Cover over the forehead of an autonomous floor scrubber, round its main sensors. It sits in a flat-floored recess about 320 mm wide. Datums: the recess floor, the centre line, and the line through the fixing screws. Plus is the machine's left.

- Fixing: two 4.2 mm tapping screws from behind at ±134.
- A camera bar, 160 g, hangs on the cover by two M3 screws at ±119 from the front. Its face is 18 mm ahead of the floor, its round lens fronts 26 mm.
- Lenses 16 mm across at −95 and −36, and one 82 mm wide at +46, all 8 to 12 mm below the line. The wide one is a depth camera that looks 25 degrees below the horizontal, 29 below the floor's normal: its front slopes from 26 mm ahead of the floor at the top to 18 mm at the bottom.
- Two light diffusers, 17 × 44 mm, upright at ±112, 42 to 86 mm above the line.
- A lidar body 49 mm across, centred 65 mm above the line and 6 mm ahead of the floor. Its axis points 50 degrees up from the floor's normal.
- A hinged lid carries the top's curve on. Its front edge lies about 34 mm behind the floor's plane within ±134, and about 70 mm behind it outside.
- Indoor use, wiped with cleaner; 1,500 a year.

A curved skin with bosses behind it, 1,500 times a year, suits an ABS injection moulding. The wall is 3 mm, and the mould opens along the recess floor's normal.

Most openings face that way and are moulded: two 17 mm lens holes, one window 84 × 16 mm and the two diffuser slots. The lidar's hole is 50 degrees off the pull and would need a slide, so it is drilled afterwards at 50 mm.

Round each lens the skin dips into a pocket whose floor is 23.5 mm ahead of the recess. The round lens fronts at 26 mm stand clear of it, but the pockets' rims stand further ahead and bound the view. The colour camera sees up to 34 degrees above the floor's normal. The depth camera's front slopes back to 5.4 mm behind the pocket floor, and its pocket's lower rim stands 32 mm ahead of the recess. From the middle of that front, the rim hides all that lies more than 54 degrees below the normal, which is 25 degrees below the camera's axis. If the camera's view reaches lower, the rim must be cut back before the mould is made.

Two bosses reach back to the recess floor for the tapping screws. Two more end at 18 mm and carry the camera bar. Their screw heads sink into 6.6 mm counterbores with 3 mm of plastic under them.

CAD program (CadQuery, mm):

```python
"""Brow. The recess floor is z = 0, with z forward; x = 0 is the centre line, and the line through the fixing screws lies at y = 417."""

import math
import cadquery as cq

TRIM = 2.5  # gap between the camera bar's face and the wall of the lens pockets
SIDES = (1, -1)  # left, right
LEAN = 4.9
FLOOR = cq.Plane((0, 93, 360), (1, 0, 0), (0, -1, math.tan(math.radians(LEAN))))  # floor of the recess, in the machine's coordinates
PANEL_WALL = 3
SMILE = [(0, 381, 500), (128, 394, 60), (158, 442, 30)]  # the brow's lower edge
BROW_SCREWS = [(s * 134, 417) for s in SIDES]
CROWN = [(72, 774), (90, 806), (123, 838), (162, 862), (204, 875), (318, 886), (440, 894), (600, 902)]
CROWN_HALF = 158
TONGUE_HALF = 134
TONGUE_Y = 170
EAR_Y = 205
DOME = cq.Plane((0, 128, 841), (1, 0, 0), (0, -0.57, 0.82))
DOME_HOLE = 50
STRIP_X, STRIP = 112, (8.5, 459, 503)  # light strips: half width, from, to
BROW_EYES = [(-95, 409, 24, 24), (-36, 405, 50, 24), (46, 407, 92, 26)]  # lamp, colour camera, depth camera: x and height of the middle, width, height
BROW_BAR_X, BROW_BAR_V, BROW_BAR_W = 119, 417, 18
Z = cq.Vector(0, 0, 1)


def tan(angle):
    return math.tan(math.radians(angle))


def both(half):
    """A symmetric outline from its right half."""
    return [*half, *((-p[0], *p[1:]) for p in reversed(half) if p[0])]


def rect(u0, u1, v0, v1, r=0):
    return [(u0, v0, r), (u1, v0, r), (u1, v1, r), (u0, v1, r)]


def inset(points, by):
    """The outline of corners (u, v, radius) moved inward."""
    spots = [cq.Vector(p[0], p[1]) for p in points]
    hand = math.copysign(1, sum(a.cross(b).z for a, b in zip(spots, spots[1:] + spots[:1])))
    moved = []
    for k, p in enumerate(points):
        a = (spots[k] - spots[k - 1]).normalized()
        b = (spots[(k + 1) % len(spots)] - spots[k]).normalized()
        turn = a.cross(b).z * hand
        shift = (b - a) * (by / turn) if abs(turn) > 1e-3 else Z.cross(a) * (hand * by)
        radius = max(p[2] - math.copysign(1, turn) * by, 0.4) if len(p) > 2 and p[2] else 0
        moved.append((p[0] + shift.x, p[1] + shift.y, radius))
    return moved


def outline(points, at=0):
    """A closed wire of corners (u, v) or (u, v, radius) at a height, each corner rounded by its radius."""
    spots = [cq.Vector(p[0], p[1], at) for p in points]
    corners = []
    for k, p in enumerate(spots):
        r = points[k][2] if len(points[k]) > 2 else 0
        if not r:
            corners.append((p, None, p))
            continue
        a, b = (spots[k - 1] - p).normalized(), (spots[(k + 1) % len(spots)] - p).normalized()
        half = math.acos(a.dot(b)) / 2
        corners.append((p + a * (r / math.tan(half)), p + (a + b).normalized() * (r / math.sin(half) - r), p + b * (r / math.tan(half))))
    edges = []
    for k, (start, middle, end) in enumerate(corners):
        if middle is not None:
            edges.append(cq.Edge.makeThreePointArc(start, middle, end))
        following = corners[(k + 1) % len(corners)][0]
        if (following - end).Length > 1e-5:
            edges.append(cq.Edge.makeLine(end, following))
    return cq.Wire.assembleEdges(edges)


def flat(face):
    """The face as a true plane, if it is flat."""
    if face.geomType() == "PLANE":
        return face
    a, b, c, d = sorted((v.Center() for v in face.Vertices()), key=lambda p: p.z)
    if (b - a).dot(d - c) > 0:
        c, d = d, c
    normal = (b - a).cross(d - a).normalized()
    if any(abs((e.positionAt(t) - a).dot(normal)) > 1e-5 for e in face.Edges() for t in (0, 0.5, 1)):
        return face
    return cq.Face.makeFromWires(cq.Wire.makePolygon([a, b, c, d], close=True))


def stack(levels):
    """A straight loft through (height, outline) levels, whose flat sides are true planes."""
    loft = cq.Solid.makeLoft([outline(points, at) for at, points in levels], True)
    return cq.Solid.makeSolid(cq.Shell.makeShell([flat(f) for f in loft.Faces()])).fix()


def dent(points, floor, d=0, draft=3, top=45):
    """The tool for a recess with its floor at that height; with d, for the face that lies d behind it."""
    return stack([(floor - d, inset(points, -d + d * tan(draft))), (top, inset(points, -d - (top - floor) * tan(draft)))])


def cones(spots, start, length, d, draft):
    """Round bosses or holes from start upward, widening by the draft."""
    d_end = d + 2 * length * tan(draft)
    return cq.Compound.makeCompound([cq.Solid.makeCone(d / 2, d_end / 2, length, cq.Vector(u, v, start)) for u, v in spots])


def boss(spots, start, length, d=9):
    """Drafted bosses from their tips at start toward the wall."""
    return cones(spots, start, length, d, 0.6)


def pilots(spots, start, room, d=3.45):
    """Cored holes for thread-forming screws, from the bosses' tips to just short of the wall round the room."""
    u, v = spots[0]
    line = cq.Edge.makeLine(cq.Vector(u, v, 0), cq.Vector(u, v, 300))
    wall = max(p.Z for p in line.intersect(room.val()).Vertices()) - 1
    return cones(spots, start - 0.5, wall - start + 0.5, d, -0.55)


def smile(by=0):
    return inset(both([*SMILE, (CROWN_HALF, 600)]), by)


def crown(d):
    """All under the curve that brow and lid top share."""
    curve = cq.Edge.makeSpline([cq.Vector(y, z) for y, z in CROWN])
    points = [curve.positionAt(t) + curve.tangentAt(t).cross(Z) * d for t in (0, 0.03, 0.06, 0.1, 0.15, 0.2, 0.25, 0.3, 0.4, 0.5, 0.65, 0.8, 1)]
    return (
        cq.Workplane("YZ", origin=(-200, 0, 0))
        .spline([(p.x, p.y) for p in points])
        .lineTo(points[-1].x, 700 - d)
        .lineTo(points[0].x, 700 - d)
        .close()
        .extrude(400)
    )


def brow_body(d):
    """Built on the floor of the front recess."""
    nose = lambda y: inset(both([(0, y - 6, 900), (CROWN_HALF + 6, y + 14, 42), (CROWN_HALF + 12, 260)]), d)
    chin = stack([(735, nose(102)), (784, nose(79)), (900, nose(74))])
    front = stack([(-110, smile(d)), (70, inset(smile(d), 180 * tan(0.5)))])
    body = cq.Workplane(obj=FLOOR.toLocalCoords(crown(d).intersect(chin).val())).intersect(front)
    for x, v, w, h in BROW_EYES:
        body = body.cut(dent(rect(x - w / 2, x + w / 2, v - h / 2, v + h / 2, 10), BROW_BAR_W + TRIM + 3, d, 6, 60))
    return body


def brow_zone():
    """The brow ends on the recess floor and, above it, at the lid."""
    y = FLOOR.origin.y
    behind = (
        cq.Workplane("YZ")
        .polyline([(0, 700), (y + 340 * tan(LEAN), 700), (y + 455 * tan(LEAN), 815), (172, 852), (EAR_Y - 6, 865), (EAR_Y - 1, 880), (0, 900)])
        .close()
        .extrude(400, both=True)
    )
    tongue = cq.Workplane(origin=(0, TONGUE_Y - 3, 800)).box(2 * TONGUE_HALF + 2, 303 - TONGUE_Y, 150, centered=(True, False, False))
    return FLOOR.toLocalCoords(behind.cut(tongue).val())


def brow_moulding():
    bar = [(s * BROW_BAR_X, BROW_BAR_V) for s in SIDES]
    room = brow_body(PANEL_WALL)
    core = brow_body(PANEL_WALL / 2)
    half, v0, v1 = STRIP
    strips = (
        cq.Workplane(origin=(0, (v0 + v1) / 2, -80))
        .pushPoints([(s * STRIP_X, 0) for s in SIDES])
        .box(2 * half, v1 - v0, 140, centered=(True, True, False))
        .edges("|Z")
        .fillet(half - 0.5)
    )
    brow = (
        brow_body(0)
        .intersect(brow_zone())
        .cut(room)
        .union(core.intersect(boss(BROW_SCREWS, 0, 60)))
        .union(core.intersect(boss(bar, BROW_BAR_W, 40, 11)))
        .cut(strips)
        .cut(pilots(BROW_SCREWS, 0, room))
        .cut(boss(bar, BROW_BAR_W + 3, 70, 6.6))
        .cut(cq.Workplane(origin=(0, 0, BROW_BAR_W - 1)).pushPoints(bar).circle(3.4 / 2).extrude(5))
    )
    for x, v, w, h in BROW_EYES:
        eye = cq.Workplane(origin=(x, v, 10))
        if w > 60:
            eye = eye.box(w - 8, 16, 30, centered=(True, True, False)).edges("|Z").fillet(7.5)
        else:
            eye = eye.circle(17 / 2).extrude(30)
        brow = brow.cut(eye)
    return brow


dome_hole = cq.Workplane(DOME).workplane(offset=12).circle(DOME_HOLE / 2).extrude(-24)

result = brow_moulding().cut(FLOOR.toLocalCoords(dome_hole.val()))
```
